Customers lift this lid to reach the water tanks and dust bag in the top of a robot vacuum's dock, and it has to stay open by itself. Measured from the hinge axis, it covers an opening 342 mm wide that runs from 5 to 204 mm ahead, inside a rim whose front is 217 mm ahead and has a notch 42 mm wide in its middle; before it the tower's front wall, which has no notch, stands 218.5 to 221.3 mm ahead and ends 3 above the axis; two rests stand 40 to 52 mm each side of the middle, 213 mm ahead and 3.5 below the axis, and the tank handles underneath rise 2 mm above it. On each side two lugs with a 3 mm pin leave a gap from 93.7 to 116.3 mm off the centre line, with a stop face 6 mm below the axis and 3 to 5 behind it; expect wet hands and a 5 N push against the open lid's edge, at 50,000 docks a year.

It is a visible cover that hides the tanks, so it is an ABS moulding with a polished outer face. The shell is 352 x 209.5 mm and 9.5 deep, with a 2.5 mm top. It is hollow below, which leaves 1.5 mm over the tank handles.

Two knuckles, 22 mm wide, fit between the lugs with 0.3 mm a side. Each has a short tail that lands on the stop face at 95°. The lid then leans past upright, and its own weight keeps it open without a spring. Three ribs run 55 mm forward from each knuckle and carry its moment into the thin top.

The tail's lever is only 3.9 mm. A 5 N push at the edge, 214 mm out, puts 5 x 214 / (2 x 3.9) = 137 N on each tail, which is to be tested.

A notch 42 mm wide under the front edge would not let fingertips in by itself: the tower's front wall stands only 4.4 mm ahead of the lid there, and ends 0.9 below the notch's roof. So that roof runs on forward as a tab 41 mm wide, 1.8 thick and 17 long, which passes over the wall and stands out nearly 10 mm beyond it, where fingertips lift it from below. The mould forms the tab's underside through the notch. A 5 N push at the tab's end, 231 mm out, then puts 5 x 231 / (2 x 3.9) = 148 N on each tail, and the test must use that. Three shallow grooves mark the top.

CAD program (CadQuery, mm):

```python
"""Dock lid, shut: x from the dock's middle, y backward from the foot of the tower's front, z up from the floor. The hinge axis is at y = 225, z = 527."""

from math import acos, asin, atan2, cos, hypot, pi, radians, sin, tan
import cadquery as cq

DRAFT = 0.6
SHUT_OFF = 3.5                                          # draft of the knuckles' sides, beside which the mould's halves shut on each other
WALL, DOCK_WALL = 2, 2.5
TOWER_D = 242
DOCK_LID_X, DOCK_LID_Y, DOCK_LID_Z, DOCK_LID_R, NOTCH_W = 176, (10.5, 220), (523.5, 533), 55, 42
LIGHT_SLOTS, LIGHT_SLOT_Y = [(-57, -9), (-4, 24), (29, 57)], 22
TAB_Y = -6                                              # the finger tab's end, 9.7 ahead of the tower's front wall
LEDGE_Z = 519
DOCK_HINGE = (225, 527)
KNUCKLE_X = (94, 116)
TAIL_L = 6.2
DOCK_LID_OPEN = 95


def block(x0, x1, y0, y1, z0, z1, r, draft=DRAFT):
    """A block with round corners, narrowing by the draft from z0 up to z1."""
    outline = cq.Sketch().rect(x1 - x0, y1 - y0).vertices().fillet(r)
    return (
        cq.Workplane("XY", origin=((x0 + x1) / 2, (y0 + y1) / 2, z0))
        .placeSketch(outline)
        .extrude(z1 - z0, taper=draft)
    )


def plan_block(inset, z0, z1):
    return block(-DOCK_LID_X + inset, DOCK_LID_X - inset, DOCK_LID_Y[0] + inset, DOCK_LID_Y[1] - inset,
                 z0, z1, DOCK_LID_R - inset, 3)


def across(corners, y0, y1):
    """An (x, z) outline extruded from y0 back to y1."""
    return cq.Workplane("XZ", origin=(0, y0, 0)).polyline(corners).close().extrude(y0 - y1)


def tail_tip():
    """The middle of a knuckle's round tail on the shut lid; the tail lands on the stop face when the lid is just past upright."""
    y, z = DOCK_HINGE
    turn = radians(DOCK_LID_OPEN) - asin((z - LEDGE_Z - WALL - 1.2) / TAIL_L)
    return y + TAIL_L * cos(turn), z + TAIL_L * sin(turn)


def knuckle_room():
    x0, x1 = KNUCKLE_X
    z0, z1 = DOCK_LID_Z[0], DOCK_LID_Z[1] + 2
    lean = (z1 - z0) * tan(radians(SHUT_OFF))
    return across([(x0, z0), (x1, z0), (x1 - lean, z1), (x0 + lean, z1)], DOCK_LID_Y[1] - 9, TOWER_D)


(low, top), (y, z) = DOCK_LID_Z, DOCK_HINGE

lid = plan_block(0, low, top).faces(">Z").edges().fillet(2)
lid = lid.cut(plan_block(2.3, low, top - DOCK_WALL))

notch = (
    cq.Workplane("XY", origin=(0, (5 + 16) / 2, low - 1))
    .rect(NOTCH_W, 16 - 5)
    .extrude(top - 2.1 - (low - 1), taper=2)
)
lid = lid.cut(notch)

for x0, x1 in LIGHT_SLOTS:
    slot = (
        cq.Workplane("XY", origin=((x0 + x1) / 2, LIGHT_SLOT_Y, top - 0.7))
        .slot2D(x1 - x0, 1.4)
        .extrude(0.7)
    )
    lid = lid.cut(slot)

# a finger tab over the tower's front wall; it is narrower than the notch's roof, so that the mould can form its underside from below
tab = block(0.5 - NOTCH_W / 2, NOTCH_W / 2 - 0.5, TAB_Y, 18, top - 2.1, top - 0.3, 4)
lid = lid.union(tab.faces(">Z").edges().fillet(0.8))

# knuckles with tails, and ribs that carry their moment into the top
tip_y, tip_z = tail_tip()
way = atan2(tip_z - z, tip_y - y)
spread = acos((3.4 - 1.2) / hypot(tip_y - y, tip_z - z))


def on_hub(turn):
    return y + 3.4 * cos(way + turn), z + 3.4 * sin(way + turn)


def on_tip(turn):
    return tip_y + 1.2 * cos(way + turn), tip_z + 1.2 * sin(way + turn)


side = cq.Workplane("YZ", origin=(KNUCKLE_X[0] - 1, 0, 0))
width = KNUCKLE_X[1] - KNUCKLE_X[0] + 2
tail = (
    side.moveTo(*on_hub(spread))
    .threePointArc(on_hub(pi), on_hub(-spread))
    .lineTo(*on_tip(-spread))
    .threePointArc(on_tip(0), on_tip(spread))
    .close()
    .extrude(width)
)
root = DOCK_LID_Y[1] - 1.8
arm = side.polyline([(root, z - 2), (y, z - 2), (y, z + 3), (root, z + 3)]).close().extrude(width)
pin = side.moveTo(y, z).circle(3.2 / 2).extrude(width)
features = [tail.union(arm).intersect(knuckle_room()).cut(pin)]

under, back = top - DOCK_WALL, DOCK_LID_Y[1] - 1.5
thin = 0.7 - (under + 1 - low) * tan(radians(DRAFT))
for x in range(KNUCKLE_X[0] + 2, KNUCKLE_X[1], 9):
    rib = (
        cq.Workplane("YZ", origin=(x - 1, 0, 0))
        .polyline([(back, under + 0.5), (back, low + 1.5), (back - 10, low + 1.5), (back - 55, under + 0.5)])
        .close()
        .extrude(2)
    )
    room = across([(x - thin, low), (x + thin, low), (x + 0.7, under + 1), (x - 0.7, under + 1)], 150, TOWER_D)
    features.append(rib.intersect(room))

for feature in features:
    lid = lid.union(feature).union(feature.mirror("YZ"))

result = lid
```
